- Carries the motor's ratings and certificate data for its whole life, on the side of the barrel.
- Barrel: 122 across. It is straight from 61 mm behind the mounting face; another marking begins at 149.5.
- Four blind 2 mm holes in the barrel take grooved pins with 3.6 heads. They lie at 68 and 123 behind the mounting face, 62 apart round the barrel.
- Paint mist, solvent wiping, and a warm surface.
- Needed: 600 a year.

A plate that must outlast solvent and heat should not depend on glue, so it is metal and pinned. I take soft aluminium, 1050-H14, 0.5 thick. It is laser-cut, engraved, rolled to the barrel and lacquered. A blank plate would not do its job, and solvent would wipe off a surface print, so the lettering is engraved 0.1 deep while the plate is flat, and lies under the lacquer. That leaves 0.4 of metal. Rolling to a 61 radius stretches the outer skin by only 0.25 / 61 = 0.4%.

Nine lines of lettering run along the motor, 6 apart. The outermost reach about 24 + 2 = 26 from the plate's middle, and the pin heads begin at 31 - 1.8 = 29.2. Five lines give the ratings. The other four have only their captions so far: maker, type and serial number, Ex marking, and certificate number. The serial number differs on each motor, and the certificate's data are known only when it is issued. These values are engraved behind their captions in the same pass, and no plate may be made without them.

The plate is 65 along the motor and 72 round it, from 63 to 128. It starts just past the point where the barrel becomes straight, so it lies flat on it everywhere.

The pin holes are 2.2 and lie 5 from the edges, which leaves 3.9 of metal; the pin heads cover them. Corners have a 2 mm radius, so that no point catches a cleaning rag.

The part in build123d (millimetres):

```python
"""Rating plate, as rolled. Z is the barrel's axis and points rearward; z = 0 is the plate's front edge, 63 behind the mounting face."""

import math
from build123d import *

BARREL_D = 122
PLATE, PLATE_T, PLATE_CORNER = (63, 65, 72), 0.5, 2
PIN_L = 5
PIN_INSET = 5
PIN_HOLE = 2.2
TEXT_SIZE, TEXT_PITCH, TEXT_DEPTH, TEXT_STEP = 4, 6, 0.1, 0.4
# The last four are captions; their values are engraved behind them in the same pass
TEXT_LINES = ("Brushless servo motor", "3 x 400 V  5.5 A  IP65", "Stall torque 10.4 N m", "Top speed 2900 rpm", "Brake 12 N m  24 V",
              "Maker", "Type, No.", "Ex", "Cert.")


def polar(r, angle):
    return r * math.cos(math.radians(angle)), r * math.sin(math.radians(angle))


def radial(r, angle, z):
    """A place on a cylinder, with its own z pointing outward."""
    return Plane((*polar(r, angle), z), x_dir=(0, 0, 1), z_dir=(*polar(1, angle), 0)).location


PIN_ANGLE = math.degrees((PLATE[2] / 2 - PIN_INSET) / (BARREL_D / 2))
PLATE_PINS = [(side * PIN_ANGLE, z) for z in (PLATE[0] + PIN_INSET, PLATE[0] + PLATE[1] - PIN_INSET) for side in (-1, 1)]


def rolled_sheet(d, width, length, thick, corner):
    """A rectangle laid on a cylinder, with its middle on x."""
    span = math.degrees(length / (d / 2))
    with BuildPart() as sheet:
        with BuildSketch(Plane.XZ.rotated((0, 0, -span / 2))):
            with Locations((d / 2, 0)):
                Rectangle(thick, width, align=Align.MIN)
        revolve(axis=Axis.Z, revolution_arc=span)
        fillet(sheet.edges().sort_by(SortBy.LENGTH)[:4], corner)
    return sheet.part


def straight_steps(outline):
    """A letter's outline with its curves in short straight steps, which cut cleanly into the rolled plate."""
    lines = []
    for edge in outline.edges():
        straight = edge.length < 1.001 * (edge @ 1 - edge @ 0).length
        steps = 1 if straight else math.ceil(edge.length / TEXT_STEP)
        lines += [Edge.make_line(edge @ (k / steps), edge @ ((k + 1) / steps)) for k in range(steps)]
    return lines


with BuildPart() as plate:
    add(rolled_sheet(BARREL_D, *PLATE[1:], PLATE_T, PLATE_CORNER))
    with Locations(*[radial(BARREL_D / 2, angle, z - PLATE[0]) for angle, z in PLATE_PINS]):
        Hole(PIN_HOLE / 2, PIN_L)
    # engraved before rolling; each line starts at the rear and runs forward
    for k, text in enumerate(TEXT_LINES):
        text_angle = math.degrees(((len(TEXT_LINES) - 1) / 2 - k) * TEXT_PITCH / (BARREL_D / 2))
        with BuildSketch(Plane(radial(BARREL_D / 2 + PLATE_T - TEXT_DEPTH, text_angle, PLATE[1] - PIN_INSET) * Rot(0, 0, 180))):
            for letter in Text(text, TEXT_SIZE, align=(Align.MIN, Align.CENTER), mode=Mode.PRIVATE).faces():
                make_face(straight_steps(letter.outer_wire()))
                for eye in letter.inner_wires():
                    make_face(straight_steps(eye), mode=Mode.SUBTRACT)
    extrude(amount=PLATE_T, clean=False, mode=Mode.SUBTRACT)  # all lines in one cut

result = plate.part
```
